Spacer on the axle of a robot's hub-motor wheel. The axle's nut clamps the bearing through it.

- Axle: 20 mm, not turning.
- One end bears on the inner ring of a 6004 bearing, 27 mm from the wheel's middle. That ring's face is about 27 across.
- The other end bears on the suspension link, 37 mm from the wheel's middle. The link's 20 mm bore has a keyway 6 wide and 2.8 deep, which opens in that face.
- The bearing's outer ring turns, and so does a circlip whose lugs leave a free circle of 32.7 mm. Touch neither.
- Clamp force: take 30 kN.
- It must slide on by hand; dry indoor use.
- 600 a year.

The length is the gap, 10 mm, and both faces must be square, or the nut would bend the axle. I turn the sleeve from free-cutting steel bar and face it to length.

For the outside I take 26. It stays on the bearing's inner ring, which is about 27 across, and passes the turning circlip with 3.3 mm of air. The bore is 20.2: it slides on freely, and it need not centre anything.

The edges have 0.3 chamfers, so each face is a ring from 20.8 to 25.4, or 167 mm². Not all of it bears: the link's keyway leaves 153 mm², and the bearing's rounded corner, which can reach 1 mm out from its bore, leaves a ring from 22 to 25.4, or 127 mm². At 30 kN the smaller one takes 237 MPa, under two thirds of what cold-drawn bar of this grade yields at.

The model, in build123d:

```python
"""Axle sleeve. z = 0 is its end on the bearing, 27 from the wheel's middle; z runs toward the link."""

from build123d import *

UP, DOWN = (Align.CENTER, Align.CENTER, Align.MIN), (Align.CENTER, Align.CENTER, Align.MAX)
LEG_Y, LEG_T = 50, 26
INNER_BEARING = (20, 42, 12)
BEARING_GAP = 15
AXLE_COLLAR = 26
LINK_FACES = (LEG_Y - LEG_T / 2, LEG_Y + LEG_T / 2)
INNER_BEARING_END = BEARING_GAP + INNER_BEARING[2]
SLEEVE_L, SLEEVE_BORE = LINK_FACES[0] - INNER_BEARING_END, INNER_BEARING[0] + 0.2


def holes(face, points, d, depth):
    """Plain holes into a face: a plane whose z points out of the piece."""
    with Locations(*[face.location * Pos(p) for p in points]):
        Cylinder(d / 2, depth, align=DOWN, mode=Mode.SUBTRACT)


def top(z):
    return Plane.XY.offset(z)


with BuildPart() as sleeve:
    Cylinder(AXLE_COLLAR / 2, SLEEVE_L, align=UP)
    holes(top(SLEEVE_L), [(0, 0)], SLEEVE_BORE, SLEEVE_L)
    chamfer(sleeve.edges().filter_by(GeomType.CIRCLE), 0.3)

result = sleeve.part
```
